Front and rear of an indoor transformer case are closed by removable panels, 800 a year, which let out the warm air carrying 2.1 kW and keep out a 12 mm finger. From the middle of the panel's face, level with the top of the feet, M6 nuts lie 346 out, 66 and 463 up, and 202 out, 20 up; the side walls' edges leave 665 clear between them, with two 5 mm pins reaching 16 inward from there, 68.5 behind the face and 656 up. The cover's underside is 668.5 up and its rim hangs in front of the face down to 628; live terminals, whose upper front edges are 41 behind the face and 523 up, need 25 of air, and one person with a spanner must take the panel off with the cover in place.

The outlet has to sit high, sheltered by the cover's rim, and still come away from under it. So the panel is upright to 520, leans in at 45 degrees by 63.5, and rises again behind the rim. The slope starts high enough to pass 25 from the terminals.

The upper part has 51 slots, 50 x 9.5, or 232 cm² a panel. Their width stops a finger, and one turret punch makes them all.

The top edge is bent into a lip that slopes 30 degrees down over the two pins. With six screws out, the panel's 5.5 kg still hangs there. Drawn 11 along the lip it rises only 5.5, within the room under the cover, and is then free to come forward and down.

It is 1.5 mm steel, folded three times and powder coated. The lower part is 715 wide to cover the walls' edges, the upper 663 to pass between them. Upright screw slots, 10.5 x 7.5, take up the scatter of the bends.

The part in CadQuery (millimetres):

```python
"""Access panel. Front and rear panel, with the air outlet in its recessed top. Origin: on its face, level with the top of the feet."""

from math import cos, radians, sin
import cadquery as cq

WIDTH, HEIGHT = 715, 760
SKIN_T = 1.5
FOOT_H = 90
SIDE_FLANGE = 25
OPENING_W = WIDTH - 2 * SIDE_FLANGE
EDGE_SCREW_X, EDGE_SCREW_Z = 346, (156, 553)
SILL_SCREW_X, SILL_SCREW_Z = 202, 110
PANEL_LIFT = 1.5  # the panel's lower edge clears the feet
SLOPE_Z, RECESS = 610, 63.5  # the panel leans in at 45 degrees from this height
HOOD_W = OPENING_W - 2  # the leaning part passes between the side flanges
HOOD_TOP_Z = HEIGHT - 7.5  # where the middle lines of hood and lip cross; the panel can rise 7 under the cover
HOOD_LIP, HOOK_ANGLE = 15, 30  # the lip is bent down past the level, and hangs the panel on two pins
SPARE_HOLE, SPARE_Z = 5, (355, 588)  # in the side flanges, for the screws of a weather shield
SPARE_SLOT, SPARE_SLOT_X = 15, 342  # in the panels, over the upper holes
VENT_W, VENT_PITCH, VENT_Z = 9.5, 12.7, 693
VENT_L, VENT_COUNT = 50, 51
SIDES = (-1, 1)


def bent(points, t):
    """The section, on YZ, of a sheet t thick whose middle line runs through the points; the inner radius is t."""
    spots = [cq.Vector(*p) for p in points]
    ways = [(b - a).normalized() for a, b in zip(spots, spots[1:])]
    setbacks = [0, *(1.5 * t * (a - b).Length / (a + b).Length for a, b in zip(ways, ways[1:])), 0]
    faces = []
    for side in SIDES:
        flats = []
        for n, way in enumerate(ways):
            shift = cq.Vector(-way.y, way.x) * (side * t / 2)
            start = spots[n] + shift + way * setbacks[n]
            end = spots[n + 1] + shift - way * setbacks[n + 1]
            flats.append(((start.x, start.y), (end.x, end.y)))
        faces.append(flats)
    # up one face of the sheet and back down the other
    there, back = faces[0], [(end, start) for start, end in reversed(faces[1])]
    section = cq.Workplane("YZ").moveTo(*there[0][0])
    for flats in (there, back):
        for n, (start, end) in enumerate(flats):
            if n:
                section = section.tangentArcPoint(start, relative=False)
            elif flats is back:
                section = section.lineTo(*start)
            section = section.lineTo(*end)
    return section.close()


PANEL_SCREWS = [(side * EDGE_SCREW_X, z) for side in SIDES for z in EDGE_SCREW_Z] + [(side * SILL_SCREW_X, SILL_SCREW_Z) for side in SIDES]
PANEL_HOLE, PANEL_SLOT = 7.5, 10.5  # play for holes that lie across bends; the panels' are upright slots
SHOULDER_Z = SLOPE_Z - 3  # the full width ends just under the first bend
HOOK_COS, HOOK_SIN = cos(radians(HOOK_ANGLE)), sin(radians(HOOK_ANGLE))
PANEL_LINE = [(y + SKIN_T / 2, z - FOOT_H) for y, z in (
    (0, FOOT_H + PANEL_LIFT), (0, SLOPE_Z), (RECESS, SLOPE_Z + RECESS),
    (RECESS, HOOD_TOP_Z), (RECESS + HOOD_LIP * HOOK_COS, HOOD_TOP_Z - HOOD_LIP * HOOK_SIN))]

hood = bent(PANEL_LINE, SKIN_T).extrude(HOOD_W / 2, both=True)
front = (
    cq.Workplane("XY", origin=(0, 0, PANEL_LIFT))
    .box(WIDTH, SKIN_T, SHOULDER_Z - FOOT_H - PANEL_LIFT, centered=(True, False, False))
)
screw_slots = (
    cq.Workplane("XZ")
    .pushPoints([(x, z - FOOT_H) for x, z in PANEL_SCREWS])
    .slot2D(PANEL_SLOT, PANEL_HOLE, 90)
    .extrude(-SKIN_T)
)
spare_slots = (
    cq.Workplane("XZ")
    .pushPoints([(side * SPARE_SLOT_X, SPARE_Z[-1] - FOOT_H) for side in SIDES])
    .slot2D(SPARE_SLOT, SPARE_HOLE)
    .extrude(-SKIN_T)
)
vents = (
    cq.Workplane("XZ", origin=(0, RECESS, VENT_Z + VENT_L / 2 - FOOT_H))
    .rarray(VENT_PITCH, VENT_PITCH, VENT_COUNT, 1)
    .slot2D(VENT_L, VENT_W, 90)
    .extrude(-SKIN_T)
)

result = hood.union(front).cut(screw_slots).cut(spare_slots).cut(vents)
```
